Job: hold a small robot's drive axle and let it swivel endlessly under the gearbox. Datum is where the swivel axis crosses the axle; heights go up from there.

- Axle: 2.0 mm. Wheels' inner faces at ±8.7, tyre centres at ±11.4. A gear 9.1 mm across sits on it, and its hub pushes outward with its end at 7.05.
- Drive shaft: 2.0 mm, on the swivel axis. Its pinion, 6.8 mm across, pushes upward with its top at 7.15.
- Gearbox: underside at 9.0. Its bush runs up to 18.4, with a bore tapering from 4.51 to 4.31.
- A cap closes the lower half at axle height. It has seats 4.04 across and 0.95 deep, with 2.5 mm holes through for 2.2 mm tapping screws, 11.0 fore and aft.
- Stay within 17 mm of the swivel axis.

Worst load is 50 N upward on one tyre. Greased, some dust. 200,000 a year.

Everything here slides on something, so I mould it in acetal and let the piece be its own bearing. It is an open box, 17 mm wide and 29 long, parted at axle height, where half-round seats take the axle.

Side walls of 1.4 mm put their inner faces at 7.1, and a 1.2 mm roof has its underside at 7.2. Each gear therefore runs against a wall with 0.05 of play.

A tapered spigot, 4.2 mm at its tip, fills the bush with 0.12 of play. Over the 8.8 mm between their chamfers that allows 0.8° of lean, or 0.2 mm at the rim, where 0.6 is free. An 8.2 mm collar at its foot takes the weight.

With 50 N on one tyre the near wall carries 50 × 19.2 / 15.6 = 62 N on 2.8 mm², or 22 MPa, which acetal stands. The load also tips the carrier about the collar's edge, which puts 50 × (11.4 − 4.1) = 365 N·mm into the spigot's foot. At 4.4 mm across with a 2.1 mm bore that is 46 MPa, against a yield of about 65. But the corner there is sharp, which at least doubles the stress locally, and acetal cracks from such corners: as drawn, the foot isn't safe under this load. The collar must grow to 15 mm, which leaves 50 × (11.4 − 7.5) = 195 N·mm, or 25 MPa, and the corner needs a 0.25 mm fillet, which fits inside the chamfer at the bush's mouth and keeps the peak to about 2.2 times that, or 55 MPa. Two bosses take the cap's screws, and 4.0 mm spigots on them line up both halves of the axle's bearings.

The model, in CadQuery:

```python
"""Carrier. The axle lies along x at z = 8.0, which is the brief's datum; z = 0 is the floor."""

import math
import cadquery as cq

THIN = 1.2  # roof
SLIM_DRAFT = 0.6  # degrees, on the box, its bosses, the long spigot and the bores
LEAD = 0.3  # lead-in chamfers
BOSS_D = 5.0
PILOT_D = 1.75
SHAFT_D = 2.0
RUN_FIT = 0.1
RUN_D = SHAFT_D + RUN_FIT
THRUST_PLAY = 0.05  # between the thrust collar and the gearbox
Z_CASE = 17.0
CASE_WALL = 1.4
Z_BUSH = 26.4
SPIGOT_D = 4.2
WHEEL_D = 16.0
Z_AXLE = WHEEL_D / 2
CARRIER_W = 17.0
CARRIER_R = 14.5
Z_CARRIER = 16.4
CAP_SCREW_Y = 11.0
CAP_SPIGOT_D = 4.0
CAP_SPIGOT_H = 0.8


def tan(degrees):
    return math.tan(math.radians(degrees))


def level(z):
    """An upright workplane at height z."""
    return cq.Workplane("XY", origin=(0, 0, z))


def turn(profile):
    """Revolves a profile of (radius, height) about the z axis."""
    return cq.Workplane("XZ").polyline(profile).close().revolve(360, (0, 0, 0), (0, 1, 0))


def post(d, z0, z1):
    """A round post or pocket, d across at its tip z1 and wider by the draft at z0."""
    return turn([(0, z0), (d / 2 + abs(z1 - z0) * tan(SLIM_DRAFT), z0), (d / 2, z1), (0, z1)])


def pilot(z0, z1):
    """Cored hole for a tapping screw, from its mouth at z0, which has a lead-in, up to z1."""
    r = PILOT_D / 2
    return turn([(0, z0), (r + LEAD, z0), (r, z0 + LEAD), (r - (z1 - z0) * tan(SLIM_DRAFT), z1), (0, z1)])


CAP_SCREWS = [(0, CAP_SCREW_Y), (0, -CAP_SCREW_Y)]


def carrier_plan(inset=0.0):
    """The carrier's outline at the axle: a disc with two flat sides."""
    r = CARRIER_R - inset
    x = CARRIER_W / 2 - inset
    y = math.sqrt(r**2 - x**2)
    return (
        level(Z_AXLE)
        .moveTo(x, -y)
        .lineTo(x, y)
        .threePointArc((0, r), (-x, y))
        .lineTo(-x, -y)
        .threePointArc((0, -r), (x, -y))
        .close()
    )


roof = Z_CARRIER - THIN

body = carrier_plan().extrude(Z_CARRIER - Z_AXLE, taper=SLIM_DRAFT)
body = body.cut(carrier_plan(CASE_WALL).extrude(roof - Z_AXLE, taper=SLIM_DRAFT))

for x, y in CAP_SCREWS:
    body = body.union(post(BOSS_D + 0.8, roof, Z_AXLE).translate((x, y, 0)))
body = body.union(
    level(Z_AXLE - CAP_SPIGOT_H).pushPoints(CAP_SCREWS).circle(CAP_SPIGOT_D / 2).extrude(CAP_SPIGOT_H)
)

collar = level(Z_CARRIER).circle((SPIGOT_D + 4) / 2).extrude(Z_CASE - THRUST_PLAY - Z_CARRIER)  # thrust collar
spigot = turn(
    [
        (0, Z_CARRIER),
        (SPIGOT_D / 2 + (Z_BUSH - Z_CARRIER) * tan(SLIM_DRAFT), Z_CARRIER),
        (SPIGOT_D / 2 + LEAD * tan(SLIM_DRAFT), Z_BUSH - LEAD),
        (SPIGOT_D / 2 - LEAD, Z_BUSH),
        (0, Z_BUSH),
    ]
)
body = body.union(collar).union(spigot)

body = body.cut(post(RUN_D, Z_BUSH, roof))  # the shaft bears at the narrow end, next to its pinion

for x, y in CAP_SCREWS:
    body = body.cut(pilot(Z_AXLE - CAP_SPIGOT_H, roof).translate((x, y, 0)))

axle_seat = cq.Workplane("YZ", origin=(0, 0, Z_AXLE)).circle(RUN_D / 2).extrude(CARRIER_W, both=True)
result = body.cut(axle_seat)
```
